A walking robot's leg hangs from a drive that turns it about the vertical, and below that sits the drive that swings the thigh. This part joins the two. The datum is where their axes cross. The upper drive's output face looks down from 99 mm above: a 20 mm pilot recess, six M6 threads on a 40 mm circle and two 4 mm dowels on a 44 mm circle. The thigh drive lies across, facing inward. Its body is 160 mm in diameter and reaches from 26 mm outside the datum to a shoulder 37 mm inside it. From there a 108 mm nose runs on to the output face at 50 mm, where the thigh turns. The thigh also reaches under the drive, and swings 90° forward and 48° back: from 50 to 14 mm inside the datum its two posts pass 90 mm from its axis, and from 14 to 6 mm its outer plate passes at 83 mm. Eight M6 threads and two 4.5 mm clocking screw heads lie in the shoulder on a 134 mm circle. Loads: 396 N m about each horizontal axis, 160 N m about the vertical, 1.2 kN of weight. Twenty a year.

The thigh drive can only be held by its shoulder, 37 mm to one side of the vertical axis, so the part must reach back over the drive to get under the upper output. I make it a 12 mm plate round the nose, ending 1 mm short of the turning thigh, with a hood over the drive.

In the plate, the thigh's torque passes a neck 76 mm wide: 12 × 76²/6 = 11,550 mm³, so 34 MPa. The sideways torque would bend a bare shelf. The hood is therefore a box, with a 7 mm top, 6 mm side walls and a shell that follows the drive with 0.3 mm of air. Its 64 mm wide pocket also takes the heads of the upper screws, which go in from below before the thigh drive does.

Lower down the shell would carry little, and the thigh's outer plate would hit it on the way forward, so it is swept away in a curve. 7075, milled from solid. Turned half round, the same piece fits the other leg.

CAD program (OpenSCAD, mm):

```openscad
// Hip yoke.

$fn = 180;
eps = 0.01;

HIP_DROP = 106;
LEG_X = -32;
LEAD = 0.4;  // lead-in chamfer of seats and spigots
CLEARANCE_6 = 6.6;
COUNTERBORE_6 = 11;
SEAT = 0.02;
SLIDE = 0.05;

// yaw drive
P100_OUT_PCD = 40;
P100_DOWEL = 4;
P100_DOWEL_DEPTH = 4;
P100_DOWEL_PCD = 44;
P100_PILOT = 20;
PILOT = 2;

// pitch drive
P150_OD = 160;
P150_NOSE = 108;
P150_SEAT = 13;
P150_MOUNT_PCD = 134;
SCREW_HEAD = 4.5;  // the nose screws' heads clock the drive in its collar

YAW_Z = -7;
YAW_GRIP = 7;
THIGH_X = LEG_X - 18;
HIP_PAD = 31;

top = HIP_DROP + YAW_Z;
inner = THIGH_X + 1;
seat = THIGH_X + P150_SEAT;

function unit(v) = v / norm(v);

// The points of a convex corner b between a and c; a third number is its radius.
function corner(a, b, c, steps = 32) =
    len(b) < 3 ? [b] :
    let (
        at = [b[0], b[1]],
        back = [a[0], a[1]] - at,
        on = [c[0], c[1]] - at,
        half = acos(unit(back) * unit(on)) / 2,
        run = min(b[2] / tan(half), 0.48 * norm(back), 0.48 * norm(on)),
        r = run * tan(half),
        centre = at + unit(unit(back) + unit(on)) * run / cos(half),
        from = at + unit(back) * run - centre,
        start = atan2(from[1], from[0])
    )
    [for (k = [0:steps])
        let (t = start + (180 - 2 * half) * k / steps)
        centre + r * [cos(t), sin(t)]];

// A counterclockwise polygon with rounded corners.
module shape(points) {
    n = len(points);
    polygon([for (k = [0:n - 1])
        each corner(points[(k + n - 1) % n], points[k], points[(k + 1) % n])]);
}

module rect(u0, u1, v0, v1, r = 0) {
    offset(r = r) offset(delta = -r)
        translate([u0, v0]) square([u1 - u0, v1 - v0]);
}

module circle_of(count, pcd, start = 0) {
    for (k = [0:count - 1])
        rotate(start + 360 * k / count) translate([pcd / 2, 0, 0]) children();
}

// Sketch coordinates (y, z), with height along x.
module across_x(w) {
    translate([w, 0, 0]) rotate([90, 0, 90]) children();
}

module body() {
    across_x(inner) linear_extrude(HIP_PAD - inner)
        offset(r = -11) offset(delta = 11) {
            translate([0, 3]) circle(d = 168);
            rect(-38, 38, 0, top);
        }
}

module hollow() {
    across_x(seat) linear_extrude(HIP_PAD - seat + 1) {
        circle(d = P150_OD + 0.6);
        rect(-32, 32, 60, top - YAW_GRIP, 6.2);
    }
    // the hood's sweep
    translate([0, 100, 0]) rotate([90, 0, 0]) linear_extrude(200)
        shape([[seat, -100], [60, -100], [60, 78], [HIP_PAD - 8, 78, 30], [-14, 56, 70], [seat, 10, 30]]);
}

// Bore and screw holes round the nose of the pitch drive.
module collar() {
    wall = seat - inner;
    across_x(inner) {
        translate([0, 0, -eps]) cylinder(h = wall + 2 * eps, d = P150_NOSE);
        translate([0, 0, wall - LEAD])
            cylinder(h = LEAD + eps, d1 = P150_NOSE, d2 = P150_NOSE + 2 * (LEAD + eps));

        // two holes for the heads that clock it
        circle_of(2, P150_MOUNT_PCD)
            translate([0, 0, -eps]) cylinder(h = wall + 2 * eps, d = SCREW_HEAD + 0.2);

        circle_of(8, P150_MOUNT_PCD, 22.5) {
            translate([0, 0, -eps]) cylinder(h = wall + 2 * eps, d = CLEARANCE_6);
            translate([0, 0, -eps]) cylinder(h = 6 + eps, d = COUNTERBORE_6);
        }
    }
}

// A spigot with a lead-in at its tip.
module spigot() {
    d = P100_PILOT - SLIDE;
    translate([0, 0, top - 1]) cylinder(h = 1 + PILOT - LEAD, d = d);
    translate([0, 0, top + PILOT - LEAD - eps]) rotate_extrude()
        polygon([[0, 0], [d / 2, 0], [d / 2, eps], [d / 2 - LEAD, LEAD + eps], [0, LEAD + eps]]);
}

// Screw holes and dowel holes for the yaw drive's output; the latter go past the dowels' ends.
module hub_holes() {
    past = 0.6;
    circle_of(6, P100_OUT_PCD, 30)
        translate([0, 0, top - YAW_GRIP - 1]) cylinder(h = YAW_GRIP + 2, d = CLEARANCE_6);
    circle_of(2, P100_DOWEL_PCD)
        translate([0, 0, top - P100_DOWEL_DEPTH - past])
            cylinder(h = P100_DOWEL_DEPTH + past + eps, d = P100_DOWEL + SEAT);
}

module yoke() {
    difference() {
        union() {
            body();
            spigot();
        }
        hollow();
        collar();
        hub_holes();
    }
}

yoke();
```
